The front end of each front rotor arm on our drone is an open aluminium box tube. It wants closing and fairing, and the same piece should hold a loose part in place. Two per aircraft, 200 a year.

The tube is 40 wide, 50 high, 0.8 mm thick, with 4 mm outer corners. Measured inward from its end, a lift motor stands on the top wall at 40 mm. Four M4 screws on a 32 mm circle, at 45 degrees to the tube, come up from inside, each put in through an 8 mm hole in the bottom wall straight below it. Their 7 mm heads bear on an aluminium plate, 36 x 32 x 3 mm, which must lie flat against the inside of the top wall. The motor's shaft end needs 12 mm of free width.

A connector hangs into the tube from 86 mm inward. Thrust reaches 76 N but passes through plate and wall; your piece sees only air and knocks. Rain, salt spray.

The plate would drop while the motor is being fitted, so the piece is a fairing and a plate holder together.

A hollow spigot slides 62 mm into the tube, short of the connector, with 0.2 mm of play a side and 1.8 mm walls. A pocket in its top takes the plate, which is bonded in and stands level with the tube's inner face. The screws then clamp motor, wall and plate as metal on metal. They also hold the nose, so it needs no fastening of its own.

Four 8 mm holes run straight down through the spigot, so that heads and key reach the screws from below. A 12 mm hole frees the shaft.

Outside, the shape carries on from the tube and closes over 40 mm to a blunt face, 12 x 26 mm. It is hollow to save weight at the arm's far end.

The pocket, inner cavity and curved outside suit sintered PA12, and 200 a year wouldn't repay a mould.

The model, in CadQuery:

```python
"""Boom nose."""

import cadquery as cq

SEAM = 0.09  # bond line under the motor plate
FIT = 0.2  # play a side round printed spigots
BOOM_W = 40
BOOM_H = 50
BOOM_WALL = 0.8
BOOM_R = 4
SPIGOT_WALL = 1.8
MOTOR_BACK = 40
MOUNT_LENGTH = 62
KEY_HOLE = 8
MOTOR_PLATE = (36, 32, 3)
BOOM_NOSE = 40
LIFT_BOLTS = 32
SHAFT_RELIEF = 12


def rounded_section(wide, tall, r):
    return cq.Sketch().rect(wide, tall).vertices().fillet(r)


def boom_section(inset=0.0):
    return rounded_section(BOOM_W - 2 * inset, BOOM_H - 2 * inset, max(BOOM_R - inset, 1))


SPIGOT_INSET = BOOM_WALL + FIT


def spigot(length):
    """A hollow plug along -x for the boom's bore, with a lead-in at its far end."""
    bore = cq.Workplane("YZ").placeSketch(boom_section(SPIGOT_INSET + SPIGOT_WALL)).extrude(-length)
    return (
        cq.Workplane("YZ")
        .placeSketch(boom_section(SPIGOT_INSET))
        .extrude(-length)
        .faces("<X")
        .edges()
        .chamfer(0.8)
        .cut(bore)
    )


PLATE_SEAT = BOOM_H / 2 - BOOM_WALL - MOTOR_PLATE[2]


def motor_mount():
    """The plug inside an arm's end, with a pocket for the motor plate; a key reaches the motor screws from below."""
    seat_bottom = PLATE_SEAT - 1.5
    seat = cq.Workplane("XY", origin=(-MOTOR_BACK, 0, seat_bottom)).box(
        40, BOOM_W - 5, BOOM_H / 2 - 2.5 - seat_bottom, centered=(True, True, False)
    )
    pocket = (
        cq.Workplane("XY", origin=(-MOTOR_BACK, 0, PLATE_SEAT - SEAM))
        .placeSketch(rounded_section(MOTOR_PLATE[0] + 2 * FIT, MOTOR_PLATE[1] + 2 * FIT, 4))
        .extrude(5)
    )
    key_holes = (
        cq.Workplane("XY", origin=(-MOTOR_BACK, 0, -BOOM_H))
        .polarArray(LIFT_BOLTS / 2, 45, 360, 4)
        .circle(KEY_HOLE / 2)
        .extrude(2 * BOOM_H)
    )
    relief = cq.Workplane("XY", origin=(-MOTOR_BACK, 0, 0)).circle(SHAFT_RELIEF / 2).extrude(BOOM_H)
    return spigot(MOUNT_LENGTH).union(seat).cut(pocket).cut(key_holes).cut(relief)


def loft_along_x(rows):
    wires = []
    for x, w, h, r in rows:
        outline = rounded_section(w, h, r).reset().faces().val().outerWire()
        wires.append(outline.moved(cq.Plane.named("YZ", (x, 0, 0)).location))
    return cq.Workplane(obj=cq.Solid.makeLoft(wires))


def boom_end(rows):
    """rows: x, width, height and corner radius."""
    wall = 1.2
    cavity = loft_along_x(
        [
            (
                x - wall * x / rows[-1][0] * 2 + (2 if x == 0 else 0),
                w - 2 * wall - 1,
                h - 2 * wall - 1,
                max(r - wall, 1),
            )
            for x, w, h, r in rows[:-1]
        ]
    )
    mouth = cq.Workplane("YZ").placeSketch(boom_section(SPIGOT_INSET + SPIGOT_WALL)).extrude(3)
    return loft_along_x(rows).cut(cavity).cut(mouth).union(motor_mount())


result = boom_end(
    [
        (BOOM_NOSE * f, BOOM_W - 2 * side, BOOM_H - 2 * down, r)
        for f, side, down, r in (
            (0, 0, 0, BOOM_R),
            (0.25, 0.2, 0.1, 5),
            (0.5, 1.5, 0.8, 6),
            (0.72, 4, 2.5, 7),
            (0.9, 8, 6, 7),
            (1, 14, 12, 5),
        )
    ]
)
```
